At the tail of a quadcopter two round posts stand 19 mm apart and 25 mm tall between a bottom and a top plate. They are 6 mm thick at their knurled ends and 4.6 mm between. Your part goes down over them before the top plate is fitted, and must stay put without it.

Datum: midway between the posts, on the bottom plate. Your part holds:

- a video antenna on a 1/4-36 SMA socket with an 8 mm hexagon, pointing rearward and 30 degrees up;
- a receiver antenna in a 5.5 mm tube, lying crosswise 20 to 25 mm behind the posts, with a tie. Its lead comes from the front.

The top plate is forked: its gap widens from 9.6 mm, 1.6 mm ahead of the posts, to 12.8 mm, 6.9 mm behind them. In a tumble the antennas must be able to fold and spring back. Yearly need: 5,000.

Folding and springing back calls for an elastomer, so this is TPU. At 5,000 a year a mould pays, and one piece needs only one tool.

Two 25 mm sleeves fit the posts. Their bores are 5.85 mm, so they stretch over the 6 mm knurls and hold without the top plate. I estimate a push of 60 N, to be tested. The sleeves narrow to 7.4 mm at mid-height, where the wall is under 0.8 mm; that is the thin spot.

Between them an open cup leans 30 degrees. Its 3 mm end wall has a 6.5 mm hole for the socket, and its side walls stop the hexagon from turning. The wall rises through the fork at about 10 mm wide.

Two prongs, 32 mm long, carry 5.6 mm cross holes for the tube and 2.6 mm ones for the tie. A window in the bridge passes the lead. Most walls have 1 degree of draft from an upright parting at the cup's mouth. Slides form the bores and the prongs.

CAD program (CadQuery, mm):

```python
"""Antenna mount."""

import math
import cadquery as cq

ARM_T = 5
CLAMP_T = 2
SHORT_L = 18
LONG_L = SHORT_L + ARM_T + CLAMP_T
TAIL = (9.5, 86.3)
KNURL_D = 6
DRAFT = 1  # moulded, not printed, so the walls lean from the parting
SLOPE = math.tan(math.radians(DRAFT))
PARTING_Y = -1.5  # the cup's mouth lies in it
PARTING = cq.Plane.named("XZ", origin=(0, PARTING_Y, 0))
SLEEVE_AF = 9.6  # octagons
NECK_AF = 7.4
SLEEVE = [(0, SLEEVE_AF), (6.6, SLEEVE_AF), (10, NECK_AF), (17, NECK_AF), (20, SLEEVE_AF), (LONG_L, SLEEVE_AF)]  # (height, across flats)
GRIP_D = KNURL_D - 0.15  # one bore all through: it grips the knurls and goes on with about 60 N
GRIP_LEAD = 0.5  # lead-in underneath
BRIDGE_T, BRIDGE_H = 4.8, 6
LEAD_W, LEAD_H, LEAD_R, LEAD_Z = 5, 3.4, 0.5, 2.9  # window for the receiver's lead
PRONG_W, PRONG_L, PRONG_SPLAY = 5.4, 32.2, 4.5
PRONG = [(0, 0.3), (PRONG_L, 0.9), (PRONG_L - 0.1, 3.8), (31.3, 6.5), (18.9, 9), (16.6, 6), (0, 6.3)]
PRONG_HOLES = [(22.2, 4.4, 5.6), (28.7, 3.6, 2.6)]  # (y, height, diameter): T aerial and its tie
CUP_ANGLE = 30
CUP_AXIS_H = 16.3  # where the cup's axis crosses the standoffs' plane
CUP_W, CUP_H, CUP_BEVEL, CUP_WALL = 12.4, 14.2, 3.4, 1.6
CUP_END = 11.4
HOOD_W = 10.2  # the part that rises between the top plate's forks
SMA_D, SMA_ROOM, SMA_WALL = 6.5, 8.1, 3  # 1/4-36 SMA bulkhead socket; the side walls hold its 8 mm hexagon
CUP_PLANE = cq.Plane(
    origin=(0, 0, CUP_AXIS_H),
    xDir=(-1, 0, 0),
    normal=(0, math.cos(math.radians(CUP_ANGLE)), math.sin(math.radians(CUP_ANGLE))),
)


def whole(half):
    """The corners of a half outline, and back along the other side."""
    return half + [(-x, y) for x, y in reversed(half)]


def sleeve():
    """An octagonal sleeve with a waist, as long as its standoff."""
    body = cq.Workplane("XY")
    for height, flats in SLEEVE:
        body = body.workplane(offset=height - body.plane.origin.z).polygon(8, flats, circumscribed=True)
    return body.loft(ruled=True)


def bore():
    """The room in a sleeve."""
    return (
        cq.Workplane("XZ")
        .polyline([(0, 0), (GRIP_D / 2 + GRIP_LEAD, 0), (GRIP_D / 2, GRIP_LEAD), (GRIP_D / 2, LONG_L), (0, LONG_L)])
        .close()
        .revolve(360, (0, 0, 0), (0, 1, 0))
    )


def drafted(width, height, ahead, behind):
    """A block on the deck that narrows by the draft, so far ahead of the parting and so far behind it."""
    block = cq.Workplane("XY")
    for reach in (ahead, -behind):
        if reach:
            block = block.union(
                cq.Workplane(PARTING).center(0, height / 2).rect(width, height).extrude(reach, taper=DRAFT)
            )
    return block


def prong():
    """The left prong from its sleeve's axis: splayed, and narrowing outward by the draft."""
    inner = cq.Workplane("YZ", origin=(-PRONG_W / 2, 0, 0)).polyline(PRONG).close()
    outer = (
        cq.Workplane("YZ", origin=(PRONG_W / 2, 0, 0))
        .polyline(PRONG)
        .close()
        .offset2D(-PRONG_W * SLOPE, "intersection")
    )
    body = cq.Workplane(obj=cq.Solid.makeLoft([inner.val(), outer.val()], True))
    body = body.rotate((0, 0, 0), (0, 0, 1), -PRONG_SPLAY)
    for y, height, d in PRONG_HOLES:
        body = body.cut(cq.Workplane("YZ").center(y, height).circle(d / 2).extrude(2 * PRONG_W, both=True))
    return body


def keel(inset, top=2 * CUP_H):
    """The cup's section across its axis, a flat between two bevels, so far inside the outer faces."""
    flat, low = CUP_W / 2 - CUP_BEVEL - inset * math.tan(math.radians(22.5)), inset - CUP_H / 2
    return whole([(flat, low), (CUP_W, low + CUP_W - flat), (CUP_W, top)])


def cup(width, height, top):
    """The leaning body between the sleeves, still solid: so wide, and cut off at a height or so far above its axis."""
    return (
        cq.Workplane(CUP_PLANE)
        .workplane(offset=CUP_END)
        .polyline(keel(0, top))
        .close()
        .extrude(-2 * CUP_END)
        .intersect(drafted(width, height, 0, 2 * CUP_END))
    )


def cup_room():
    """The cup's hollow, open above and in front, from its end wall to the parting."""
    return (
        cq.Workplane(CUP_PLANE)
        .workplane(offset=CUP_END - SMA_WALL)
        .polyline(keel(CUP_WALL))
        .close()
        .extrude(-2 * CUP_END)
        .intersect(drafted(SMA_ROOM + 2 * (CUP_END - PARTING_Y) * SLOPE, 2 * LONG_L, 0, 2 * CUP_END))
    )


def lead_window():
    """The opening in the bridge, widening both ways from the parting."""
    outline = cq.Sketch().rect(LEAD_W, LEAD_H).vertices().fillet(LEAD_R)
    room = cq.Workplane("XY")
    for reach in (BRIDGE_T, -BRIDGE_T):
        room = room.union(
            cq.Workplane(PARTING).center(0, LEAD_Z).placeSketch(outline).extrude(reach, taper=-DRAFT)
        )
    return room


mount = (
    sleeve()
    .translate((TAIL[0], 0, 0))
    .intersect(drafted(4 * TAIL[0], LONG_L, SLEEVE_AF, SLEEVE_AF))
    .union(prong().translate((TAIL[0], 0, 0)))
    .mirror("YZ", union=True)
)
mount = mount.union(drafted(2 * TAIL[0], BRIDGE_H, BRIDGE_T / 2 + PARTING_Y, BRIDGE_T / 2 - PARTING_Y))
mount = mount.cut(lead_window())
# web from the bridge to the cup
mount = mount.union(drafted(2 * TAIL[0], CUP_AXIS_H - BRIDGE_H, 0, CUP_WALL).translate((0, 0, BRIDGE_H - 1)))
mount = mount.union(cup(CUP_W, LONG_L, 2 * CUP_H))
mount = mount.union(cup(HOOD_W, 2 * LONG_L, CUP_H / 2))  # the end wall rises between the forks of the top plate
mount = mount.cut(cup_room())
mount = mount.cut(cq.Workplane(CUP_PLANE).workplane(offset=CUP_END).circle(SMA_D / 2).extrude(-SMA_WALL))
for x in (TAIL[0], -TAIL[0]):
    mount = mount.cut(bore().translate((x, 0, 0)))

result = mount
```
